The outer face of a toy's wooden crank arm needs colour that a child can apply and that stays on while the arm's edge strikes the floor. Measured from the shaft along the arm, the wood is a shank 16 mm wide from −8 mm, ending in a crescent. The crescent's outer edge has a 43 mm radius centred at 21 mm; its inner edge has a 53.8 mm radius about the shaft, and its horns are rounded to 3.3 mm. Two screws with 5 mm flanges pass through 2.5 mm holes at −3.3 and 3.3 mm. Each toy has two arms, which makes 40,000 a year.

The crescent's outer edge runs on the floor, so film must not reach it. I draw the outline 2 mm in from the wood along the shank and crescent, which also hides a child's small errors in placing. That makes the running side a 41 mm radius and leaves the coloured band 6.2 mm deep in the middle.

It is self-adhesive PVC film, 0.15 mm thick, kiss-cut with a steel-rule die.

The screw holes are 3 mm: wider than the 2.5 mm in the wood, so they are easy to line up, and smaller than the 5 mm flanges, which cover their edges and press the film down. At the root the film ends 4 mm behind the shaft, so the rear hole breaks out into an open notch under its screw's flange. The horns are rounded to 1.3 mm and the root corners to 3 mm, to keep them from lifting.

CAD program (FreeCAD, mm):

```python
"""Arm sticker."""

import math

import FreeCAD as App
import Part
from FreeCAD import Vector

ARM_W = 16
ARM_REACH = 64  # from the shaft to the middle of the wooden crescent's outer edge
RUNNER_R = 43
THROAT_R = 53.8  # the crescent's inner edge, about the shaft
HORN_R = 3.3
ARM_CORNER_R = 5
ARM_SCREW_PITCH = 6.6
FILM = 0.15
BORDER = 2
ARM_STICKER_ROOT = 4
STICKER_HOLE = 3


def anchor_outline(border, root, root_r, horn_r):
    """Shank and crescent along +x from the shaft, drawn in by border."""
    runner_x = ARM_REACH - RUNNER_R
    runner_r = RUNNER_R - border
    throat_r = THROAT_R + border
    half_w = ARM_W / 2 - border
    neck_r = ARM_CORNER_R + border / 2
    diag = math.sqrt(0.5)

    # Centre of the horn's rounding, tangent to both edges of the crescent
    horn_x = ((throat_r + horn_r) ** 2 - (runner_r - horn_r) ** 2 + runner_x ** 2) / (2 * runner_x)
    horn_y = math.sqrt((throat_r + horn_r) ** 2 - horn_x ** 2)
    horn_angle = math.atan2(horn_y, horn_x)
    k = runner_r / (runner_r - horn_r)
    horn_out_x = runner_x + (horn_x - runner_x) * k
    horn_out_y = horn_y * k

    # Centre of the rounding between shank and crescent
    neck_y = half_w + neck_r
    neck_x = math.sqrt((throat_r - neck_r) ** 2 - neck_y ** 2)
    neck_angle = math.atan2(neck_y, neck_x)

    def half(side):
        """Edges from the horn to the root, on the +y (1) or -y (-1) side."""
        def pt(x, y):
            return Vector(x, side * y, 0)

        def on_throat(angle):
            return pt(throat_r * math.cos(angle), throat_r * math.sin(angle))

        horn_out = pt(horn_out_x, horn_out_y)
        horn_tip = pt(horn_x, horn_y + horn_r)
        horn_in = on_throat(horn_angle)
        throat_mid = on_throat((horn_angle + neck_angle) / 2)
        neck_out = on_throat(neck_angle)
        neck_mid = pt(neck_x + neck_r * diag, neck_y - neck_r * diag)
        neck_in = pt(neck_x, half_w)
        root_side = pt(root_r - root, half_w)
        root_mid = pt(root_r - root - root_r * diag, half_w - root_r + root_r * diag)
        root_end = pt(-root, half_w - root_r)
        return [
            Part.Arc(horn_out, horn_tip, horn_in).toShape(),
            Part.Arc(horn_in, throat_mid, neck_out).toShape(),
            Part.Arc(neck_out, neck_mid, neck_in).toShape(),
            Part.LineSegment(neck_in, root_side).toShape(),
            Part.Arc(root_side, root_mid, root_end).toShape(),
        ]

    root_edge = Part.LineSegment(
        Vector(-root, half_w - root_r, 0),
        Vector(-root, root_r - half_w, 0),
    ).toShape()
    runner_edge = Part.Arc(
        Vector(horn_out_x, -horn_out_y, 0),
        Vector(runner_x + runner_r, 0, 0),
        Vector(horn_out_x, horn_out_y, 0),
    ).toShape()
    return Part.Face(Part.Wire(half(1) + [root_edge] + half(-1)[::-1] + [runner_edge]))


outline = anchor_outline(BORDER, ARM_STICKER_ROOT, ARM_CORNER_R - BORDER, HORN_R - BORDER)
sticker = outline.extrude(Vector(0, 0, FILM))
hole = Part.makeCylinder(STICKER_HOLE / 2, FILM + 2, Vector(ARM_SCREW_PITCH / 2, 0, -1))
sticker = sticker.cut(hole)
sticker = sticker.cut(hole.rotated(Vector(0, 0, 0), Vector(0, 0, 1), 180))

result = sticker
Part.show(result)
```
